A hollow shaft joins motor, brake and strain wave gear in a robot joint. Heights count from its gear end.

- Wave generator: Ø40.02 pilot, 2 deep; six M3 screws on Ø33.
- Lip of a 40 × 47 seal at 2.8 to 6.8 mm.
- Bearing 6808 (bore 40) at 8.3 to 15.3 mm takes 280 N of thrust both ways; bearing 6806 (bore 30) at 47 to 54 mm floats.
- Magnet hub, bore 35, at 18 to 39.5 mm, bonded on from the rear.
- Brake disc near 58 mm, driven without a key and free to slide.
- Encoder ring, bore 26, at 75 mm, held by set screws.
- A Ø20 cable tube passes through at another speed; a 20 × 26 × 4 seal at the gear end closes the gap.
- Torque 5 N m, up to 2,400 rpm. 800 a year.

A seal lip rubs on this shaft at up to 5 m/s, so its track must be hard, about 55 HRC, and ground; the two bearings need ground seats. I turn it from quenched and tempered 42CrMo4, which has only about 30 HRC. So the Ø40 end is nitrided to at least 600 HV, 0.3 mm deep, with the threads plugged and the rest masked. Then I grind the seats, taking no more than 0.05 mm off the nitrided surface.

The diameters fall from the front bearing to the rear, Ø40, 35, 30, 29.5 and 26, so the hub, rear bearing, brake disc and encoder ring slide on from behind. A Ø43.8 collar between front bearing and hub stops both. With a retaining ring in a groove on its other side, the front bearing is held both ways.

The Ø22 bore leaves 1 mm round the cable tube. At the gear end it opens to Ø26, 4 mm deep, for the tube's seal. The six M3 threads fit in the wall round that seat, with about 2 mm of metal on each side.

Two milled flats, 27 mm apart, drive the brake disc and let it slide as the brake opens. The shaft is 78.9 mm long.

The part in build123d (millimetres):

```python
"""Large rotor shaft. z runs from the gear end, at -31.5, to the encoder end; z = 0 is the axis of the joint's side port."""

import math
from dataclasses import dataclass
from build123d import *

SLIP = 0.04  # off the shaft of a pilot
BOND = 0.05  # round a seat that takes retaining compound
BEARING_GRIP = 0.01  # on the ground seats of a rotor shaft, k5
RUNNING_GAP = 0.5  # between a housing and its output flange
LEAD = 0.5  # lead-in chamfer
EDGE = 0.3  # broken edge
BAND_LIP = 1  # keeps a band in its groove
PITCH = {2: 0.4, 2.5: 0.45, 3: 0.5, 4: 0.7, 5: 0.8, 6: 1, 8: 0.75, 10: 0.75}  # M8 and M10 are the fine threads of button and socket
TAP_DRILL = {2: 1.6, 2.5: 2.05, 3: 2.5, 4: 3.3, 5: 4.2, 6: 5, 8: 7.2, 10: 9.2}
SUNK_BELOW = 0.25  # countersunk heads and dowels under the floor of the band's groove


@dataclass(frozen=True)
class Seam:
    """A spigot in a socket, clocked by two radial dowels and held by radial countersunk screws. Flange sealant closes the shoulder, a black band the screws."""

    name: str
    d: float
    rim: float  # from the seam to the band
    band: float
    groove: float
    spigot: float
    bore: float  # inside the spigot
    screw: float
    screw_length: float
    screws: int
    dowel_length: float = 8

    screws_at = property(lambda s: s.rim + s.band / 2)
    depth = property(lambda s: s.rim + s.band + BAND_LIP)
    spigot_length = property(lambda s: s.depth - RUNNING_GAP)
    heads_r = property(lambda s: s.d / 2 - s.groove - SUNK_BELOW)
    dowel_depth = property(lambda s: s.spigot / 2 - s.heads_r + s.dowel_length)  # in the spigot


LARGE_SEAM = Seam("Large", d=150, rim=5.5, band=12, groove=1.5, spigot=138, bore=122, screw=5, screw_length=12, screws=16)
SEAL_WIDTH = 4
SEAL_LIP = 1.5  # the land between seal and front bearing
OUTPUT_SEAL_HIGH = 4
RETAINER_GROOVE = 0.9
RETAINER_DEEP = 0.5
RETAINER_LAND = 1.1  # of the bore, beyond its groove
PLATE_FLANGE, PLATE_SPIGOT = 3, 1.2  # the spigot centres the bearing plate in the flexspline itself
WINDING_GAP = 1
SPRING_ROOM = 1.5  # working height of the wave washer
CARRIER_STEP = 1.5  # centres the encoder bridge
HUB_FLANGE = 1.5
SHAFT_STUB = 4  # from the gear's rear face forward to the shaft's end
RING_THICK, RING_GAP, RING_LIP = 2.5, 1.5, 0.5  # encoder rings, their distance from the reader's board, and the lip that stops on the cable tube
BRIDGE_PLATE = 5
GUARD_GAP = 1  # between the motor ring and the closed wall of the bridge round it
BOARD, SPACER = 1.6, 4
PILLAR_SUNK = 1
CAP_RIM = 3
CAP_LIP_DEEP = 3


@dataclass(frozen=True)
class Connector:
    """A keyed header with its plug. Each harness plug passes through the cable tube that its section runs in."""

    what: str
    header: tuple  # depth, width and height
    plug: tuple  # depth and width
    mated: float
    pitch: float
    latch: float  # its thickness; 0 where the plug holds by friction
    finish: str
    grams: float
    holes: tuple = ()  # the larger ones in the board, each along, across and its diameter, under the upright and under the angled header
    angled_holes: tuple = ()

    stroke = property(lambda k: 2 * k.header[2] / 3)


XT30 = Connector("AMASS XT30 connector, 2 ways, 15 A, 30 A peak", (5.3, 10.3, 10), (5.2, 10.2), 17, 5, 0, "yellow plastic", 1.5,
                 holes=((0, -2.5, 1.8), (0, 2.5, 1.8)), angled_holes=((-4, -2.5, 1.9), (-4, 2.5, 1.9)))
MEGA_FIT = Connector("Molex Mega-Fit connector, 6 ways, 23 A each", (12.6, 17.8, 14.8), (11.8, 17.2), 24, 5.7, 2.5, "black plastic", 5,
                     holes=(*[(row, column, 1.8) for row in (-2.85, 2.85) for column in (-5.7, 0, 5.7)], (5.6, 8.2, 1.8)))


@dataclass(frozen=True)
class Core:
    """Bearings, brake, encoders and board, which joints of several sizes share. Heights count from the motor carrier's back."""

    name: str
    front_bearing: tuple  # bore, outside, width, type
    rear_bearing: tuple
    encoder_bearing: tuple
    seal: float
    tube_seal: tuple  # outside and width; it keeps the gear's grease out of the rotor shaft
    shaft_bore: float
    brake_seat: float
    brake_flats: float
    ring_seat: float
    cam_circle: float
    cam_screw: float
    cam_screw_length: float
    cam_screws: int
    screw: float  # of brake, bridge and board
    brake_d: float
    brake_high: float
    brake_circle: float
    brake_screw_length: float
    brake_torque: float
    motor_ring_d: float
    output_ring_d: float
    set_screw: tuple
    tube: float
    bridge_d: float
    bridge_high: float
    bridge_flat: float  # three flats leave room for the plugs
    leg_flat: float  # beside the brake they leave three legs, between which the leads pass
    bridge_circle: float
    bridge_screw_length: float
    bridge_sunk: float
    cooled: bool  # by a gap pad on the bridge
    board_d: float
    board_hole: float
    board_screw_length: float
    spacer_d: float
    notch_circle: float  # where the cap's pillars pass the board
    socket_r: float  # of the sockets under the board
    motor_plug: Connector
    port_plug: Connector  # for the 48 V through the side port
    bore_plug: Connector  # for the 48 V through the cable tube
    fed_by: str  # which of the two brings it; the other takes it on to the next joint
    plug_r: float  # where the wires from the bore enter that plug
    plugs_y: tuple  # of that plug and of the control plug beside it
    tie_r: float
    tie_holes: float  # their distance

    bridge_bore = property(lambda c: c.brake_d + 1)
    guard_bore = property(lambda c: c.motor_ring_d + 2 * GUARD_GAP)
    brake_sunk = property(lambda c: c.screw)  # its screws' heads lie flush
    z_board = property(lambda c: c.bridge_high + SPACER)
    z_plate = property(lambda c: c.bridge_high - BRIDGE_PLATE)
    z_reader = property(lambda c: c.z_plate - BOARD)
    z_track = property(lambda c: c.z_reader - RING_GAP)
    z_output_ring = property(lambda c: c.z_track - RING_THICK)
    z_shaft_end = property(lambda c: c.z_output_ring - RUNNING_GAP)
    z_motor_ring = property(lambda c: c.brake_high + RUNNING_GAP)
    z_hub = property(lambda c: c.bridge_high - RUNNING_GAP)
    z_bearing = property(lambda c: c.z_hub - c.encoder_bearing[2])


ARM_CORE = Core(
    "Arm", front_bearing=(40, 52, 7, 6808), rear_bearing=(30, 42, 7, 6806), encoder_bearing=(25, 32, 4, 6705), seal=47, tube_seal=(26, 4), shaft_bore=22, brake_seat=29.5, brake_flats=27, ring_seat=26,
    cam_circle=33, cam_screw=3, cam_screw_length=10, cam_screws=6, screw=3, brake_d=72, brake_high=19, brake_circle=64, brake_screw_length=25, brake_torque=3.2,
    motor_ring_d=56, output_ring_d=44, set_screw=(2.5, 4), tube=20, bridge_d=90, bridge_high=34.5, bridge_flat=32, leg_flat=32, bridge_circle=82, bridge_screw_length=35, bridge_sunk=6, cooled=True,
    board_d=104, board_hole=23, board_screw_length=12, spacer_d=6, notch_circle=100, socket_r=43,
    motor_plug=MEGA_FIT, port_plug=XT30, bore_plug=XT30, fed_by="bore", plug_r=25, plugs_y=(-2.6, 12), tie_r=17, tie_holes=16)


@dataclass(frozen=True)
class Frame:
    """One size of joint. Heights count from the axis of the side port."""

    name: str
    seam: Seam
    core: Core
    barrel: float
    nose: float
    shoulder: float  # of the side port
    blend: float
    cap_seam: float
    cap_slope: float
    cap_top: float
    cap_taper: float
    cap_corner: tuple  # its width, and its height on the far and on the port side
    cap_circle: float
    scallop: float  # how far the cap's screw wells run out toward the rim
    wall: float
    journal: float  # on which the output seal runs
    ledge_bore: float
    ledge: float
    web: float
    gear_size: int  # hat-type strain wave unit
    ratio: int
    gear_d: float
    gear_length: float
    gear_circle: float
    gear_screws: int
    gear_screw_length: float
    flex_flange: float
    race: float
    teeth_d: float
    spline_d: float
    spline_length: float
    spline_circle: float
    spline_screws: int
    spline_screw_length: float
    stator: float  # frameless motor
    stack: float
    overhang: float
    stator_bore: float
    stator_rim: float
    slots: int
    rotor_bore: float
    lead: float
    leads: int  # to a phase
    hub_seat: float  # 0 where the magnet ring sits on the shaft itself
    collar: float  # from the front bearing to the magnet ring
    carrier_d: float
    carrier_flange: float
    cap_pillar: float  # stands on the housing's ledge
    neck: float = 0  # lengthens the output flange
    post: bool = False  # for a tie mount, on the output flange

    nose_bore = property(lambda j: j.journal + 2 * OUTPUT_SEAL_HIGH)
    mouth = property(lambda j: j.barrel - 2 * CAP_RIM)
    z_seam = property(lambda j: j.z_web - j.neck - j.seam.depth)
    z_web = property(lambda j: j.nose - RUNNING_GAP)
    z_disc = property(lambda j: j.z_web + j.web / 2)
    z_output_seal = property(lambda j: j.z_disc + RUNNING_GAP + SEAL_WIDTH)
    z_spline = property(lambda j: j.z_web + j.web)
    z_ring = property(lambda j: j.z_spline + j.spline_length)
    z_gear = property(lambda j: j.z_spline + j.gear_length)
    z_shaft = property(lambda j: j.z_gear - SHAFT_STUB)
    z_carrier = property(lambda j: j.z_gear + PLATE_FLANGE)
    z_ledge = property(lambda j: j.z_carrier + j.carrier_flange)
    z_pillar = property(lambda j: j.z_ledge + j.ledge - PILLAR_SUNK)
    z_mouth = property(lambda j: math.floor(j.cap_seam - j.barrel / 2 * tan(j.cap_slope) - CAP_LIP_DEEP - 1))
    z_lip = property(lambda j: j.z_gear - PLATE_SPIGOT + SEAL_WIDTH)
    z_front = property(lambda j: j.z_lip + SEAL_LIP)
    z_collar = property(lambda j: j.z_front + j.core.front_bearing[2])
    z_plate_hub = property(lambda j: j.z_collar + RETAINER_GROOVE + RETAINER_LAND)
    z_stack = property(lambda j: j.z_collar + j.collar)
    z_wall = property(lambda j: j.z_stack + j.stack + j.overhang + WINDING_GAP)
    z_rear = property(lambda j: j.z_wall + LEAD)
    z_back = property(lambda j: j.z_rear + j.core.rear_bearing[2] + SPRING_ROOM)
    z_step = property(lambda j: j.z_back - CARRIER_STEP)
    z_motor_ring = property(lambda j: j.z_back + j.core.z_motor_ring)
    z_shaft_end = property(lambda j: j.z_back + j.core.z_shaft_end)
    z_output_ring = property(lambda j: j.z_back + j.core.z_output_ring)
    z_tube_end = property(lambda j: j.z_back + j.core.z_hub - RING_LIP)
    z_board = property(lambda j: j.z_back + j.core.z_board)
    z_boss = property(lambda j: j.z_pillar + j.cap_pillar)


LARGE = Frame(
    "Large", LARGE_SEAM, ARM_CORE, barrel=152, nose=-77, shoulder=84, blend=5,
    cap_seam=53, cap_slope=20, cap_top=91, cap_taper=5, cap_corner=(14, 15, 4), cap_circle=124, scallop=0,
    wall=4.5, journal=136, ledge_bore=117, ledge=11, web=8,
    gear_size=32, ratio=120, gear_d=142, gear_length=42, gear_circle=132, gear_screws=12, gear_screw_length=45, flex_flange=3.6, race=116, teeth_d=82,
    spline_d=110, spline_length=14, spline_circle=100, spline_screws=16, spline_screw_length=30,
    stator=100, stack=20, overhang=6, stator_bore=75, stator_rim=2.5, slots=24, rotor_bore=62, lead=2.2, leads=2, hub_seat=35, collar=4.2, carrier_d=106, carrier_flange=4, cap_pillar=90)
CAM_FLOOR = 4
DOWN = (Align.CENTER, Align.CENTER, Align.MAX)
OUTWARD = (Align.MIN, Align.CENTER, Align.MIN)


def tan(degrees):
    return math.tan(math.radians(degrees))


def section(*corners):
    """Half section of a round piece, from corners (r, z) or (r, z, chamfer)."""
    points = []
    for before, corner, after in zip(corners[-1:] + corners[:-1], corners, corners[1:] + corners[:1]):
        here = Vector(corner[:2])
        points += [here + (Vector(other[:2]) - here).normalized() * corner[2] for other in (before, after)] if len(corner) > 2 else [here]
    with BuildSketch(Plane.XZ) as sketch:
        with BuildLine():
            Polyline(*points, close=True)
        make_face()
    return sketch.sketch


def circle_of(diameter, count, z=0, start=0):
    """Places on a bolt circle."""
    return [Rot(Z=start + 360 * k / count) * Pos(diameter / 2, 0, z) for k in range(count)]


def blind_thread(size, depth):
    """What a blind tapped hole takes away, from z = 0 down."""
    with BuildPart() as hole:
        Cylinder(size / 2, depth, align=DOWN)
        Cylinder(TAP_DRILL[size] / 2, depth + 3 * PITCH[size], align=DOWN)
    return hole.part


FLIP = Rot(X=180)


def inner_ring_d(bearing):
    return round(bearing[0] + 0.32 * (bearing[1] - bearing[0]), 1)


def cam_places(c, z):
    return circle_of(c.cam_circle, c.cam_screws, z)


def retainer_groove(j):
    """Its two heights, and the radius of its floor."""
    return j.z_front - RETAINER_GROOVE, j.z_front, j.core.front_bearing[0] / 2 - RETAINER_DEEP


def cam_thread(c):
    return c.cam_screw_length - CAM_FLOOR + 1


def rotor_shaft_section(j):
    c, end = j.core, j.z_shaft_end
    (front, collar), (rear, shoulder) = (((bearing[0] + BEARING_GRIP) / 2, inner_ring_d(bearing) / 2) for bearing in (c.front_bearing, c.rear_bearing))
    (low, high, floor), (seal, seal_width) = retainer_groove(j), c.tube_seal
    seat, seat_from = ((j.hub_seat or j.rotor_bore) - BOND) / 2, j.z_stack - (HUB_FLANGE if j.hub_seat else 0)
    seat_to, brake, ring = j.z_stack + j.stack + 1, c.brake_seat / 2, (c.ring_seat - SLIP) / 2
    return section(
        (c.shaft_bore / 2, j.z_shaft + seal_width), (seal / 2, j.z_shaft + seal_width), (seal / 2, j.z_shaft, EDGE), (front, j.z_shaft, LEAD),
        (front, low), (floor, low), (floor, high), (front, high), (front, j.z_collar), (collar, j.z_collar), (collar, seat_from), (seat, seat_from), (seat, j.z_stack + j.stack),
        (shoulder, seat_to), (shoulder, j.z_rear), (rear, j.z_rear), (rear, j.z_back - 1), (brake, j.z_back), (brake, j.z_motor_ring), (ring, j.z_motor_ring), (ring, end, EDGE), (c.shaft_bore / 2, end))


j = LARGE

c = j.core
with BuildPart() as part:
    revolve(rotor_shaft_section(j), Axis.Z)
    with Locations(*circle_of(c.brake_flats, 2, j.z_back)):  # two flats drive the brake disc
        Box(c.brake_seat, c.brake_seat, c.bridge_high, align=OUTWARD, mode=Mode.SUBTRACT)
    with Locations(*[at * FLIP for at in cam_places(c, j.z_shaft)]):
        add(blind_thread(c.cam_screw, cam_thread(c)), mode=Mode.SUBTRACT)

result = part.part
```
